Staff should see from across the room that a machine is on, by an even glowing circle round the root of its arm. This piece turns a ring of LEDs into that circle.

It sits in the mouth of a plastic barrel. Take the barrel's rim as zero, outward positive. The bore is 115.4 mm across near the rim. A circuit board with 42 white LEDs on a circle of about 105 mm has its face at −9.9. Through the middle runs the arm's fixed foot, 92 mm across, which must not be touched. The ring may stand out by up to 3 mm. It carries no load but a wiping cloth, and is used indoors. We need 100 a year.

The light must spread before it leaves, so I choose opal acrylic. Cast tube comes close to this size, and turning a hundred rings a year needs no mould.

The outside is 115 mm, which leaves about 0.2 mm a side for glue in the barrel. The bore is 94 mm: 1 mm clear of the arm all round, too narrow a gap to see the board through.

The LEDs are about 7.9 mm apart (π × 105 / 42). The ring starts at −4, so 5.9 mm of air lies over the board, and 6 mm of opal material follows. Both blur the single points. The front stands 2 mm out of the barrel, so the circle can also be seen from the side. Its outer edge has a 1.5 mm chamfer, and the other edges are only broken.

The model, in OpenSCAD:

```openscad
// Light ring. Z points outward along the arm's axis, and the barrel's rim lies at z = 138.

$fn = 360;

BREAK = 0.3;  // broken edge
LIGHT_RING = [47, 57.5];
LIGHT_RING_Z = [134, 140];
RIM_CHAMFER = 1.5;

module light_ring_section() {
    inner = LIGHT_RING[0];
    outer = LIGHT_RING[1];
    low = LIGHT_RING_Z[0];
    high = LIGHT_RING_Z[1];
    polygon([
        [inner, low + BREAK],
        [inner + BREAK, low],
        [outer - BREAK, low],
        [outer, low + BREAK],
        [outer, high - RIM_CHAMFER],
        [outer - RIM_CHAMFER, high],
        [inner + BREAK, high],
        [inner, high - BREAK]
    ]);
}

rotate_extrude() light_ring_section();
```
